The power cables of our motor drive have braided shields, which must be earthed just inside the cable entry. Please design the plate on which three steel saddles press them.

I measure up from the drive's feet and sideways from its middle. The cast frame offers two posts with M4 threads at 54.5 mm either side, 37.5 mm up. They are the plate's path to earth. The saddles sit 38 mm up and 33 mm apart, each with two M4 screws 24 mm apart. Those are tightened from the front, and nobody can reach behind the plate.

Keep clear of the gland threads, which end 27.5 mm up, the side walls at 60.4 mm, the circuit board from 64 mm up, two earth posts 10.6 mm across at 52 mm either side, 50 mm up, and two lid posts 9.3 mm across at 49.5 mm either side, 26 mm up.

A screwdriver may push with 40 N on any saddle screw. Make it for 20,000 drives a year.

The plate spans 109 mm between its posts, must carry a 40 N push and has to conduct to earth. Galvanised steel does both without paint, and a flat stamping suits 20,000 a year.

It is 1.5 mm thick and 118.6 mm wide. The ends are only 12 mm high, from 31.5 to 43.5 mm, because the earth posts stand right above them and the lid posts right below. Between those posts the plate is 86 mm wide and goes up to 57 mm. Small swellings below the saddle holes reach down to 31 mm, which makes it 26 mm high in all.

The six saddle holes are 5.4 mm, for clinch nuts pressed in from behind, since nobody can hold a loose nut there. They are the weak places. With 40 N on a middle screw the bending moment is 40 × 42.5 × 66.5 / 109 = 1,037 N·mm, and the 20.6 mm left beside the hole sees 134 MPa; an outer screw gives 108 MPa beside its own hole. At 12 mm height all along, the middle holes would see 419 MPa, and the plate would bend for good.

An M4 clinch nut needs 6.9 mm from the hole's middle to the edge of the sheet, or the edge may bulge and the nut may turn loose. With straight edges the outer holes would have only 5.5 mm above them and all six 6.5 mm below, which is 1.4 and 0.4 mm too little. So the outline takes in a disc of 14 mm around each hole. That leaves 7 mm, and the discs still clear the posts by over 1 mm.

Two 4.5 mm holes take the M4 screws into the posts.

The part in CadQuery (millimetres):

```python
"""Shield plate."""

import cadquery as cq

SIDES = (-1, 1)
M4_CLEAR = 4.5
WELL_W = 86
BOSS_X = 54.5  # the bosses along the side walls
SHIELD_T = 1.5
SHIELD_LOW = 31.5
SHIELD_TOP = 57
SHIELD_EAR = (4.8, 6)
SHIELD_R = 2
SHIELD_SCREWS = [(s * BOSS_X, 37.5) for s in SIDES]
POWER_SADDLE = {"y": 38, "pitch": 33, "centres": 24}
CLINCH_HOLE = {3: 4.2, 4: 5.4}
CLINCH_ROOM = 14  # the disc of sheet round each M4 clinch nut, which needs 6.9 from its middle to the edge


def symmetric(half):
    """The points of a right half, followed by their mirror images."""
    return [*half, *((-x, y) for x, y in reversed(half))]


def shifted(spots, by):
    return [(x + by[0], y + by[1]) for x, y in spots]


def shield_corners():
    ear_x, ear_y = shifted(SHIELD_SCREWS, SHIELD_EAR)[1]
    return symmetric([(ear_x, SHIELD_LOW), (ear_x, ear_y), (WELL_W / 2, ear_y), (WELL_W / 2, SHIELD_TOP)])


def saddles(saddle):
    return [(k * saddle["pitch"], saddle["y"]) for k in (-1, 0, 1)]


def saddle_screws(saddle):
    return [(x + s * saddle["centres"] / 2, y) for x, y in saddles(saddle) for s in SIDES]


plate = cq.Workplane("XY").polyline(shield_corners()).close().extrude(SHIELD_T)
for spot in saddle_screws(POWER_SADDLE):  # one at a time, since the discs overlap
    plate = plate.pushPoints([spot]).circle(CLINCH_ROOM / 2).extrude(SHIELD_T)

plate = (
    plate.edges("|Z")
    .fillet(SHIELD_R)
    .pushPoints(saddle_screws(POWER_SADDLE))
    .circle(CLINCH_HOLE[4] / 2)
    .cutBlind(SHIELD_T)
    .pushPoints(SHIELD_SCREWS)
    .circle(M4_CLEAR / 2)
    .cutBlind(SHIELD_T)
)

result = plate
```
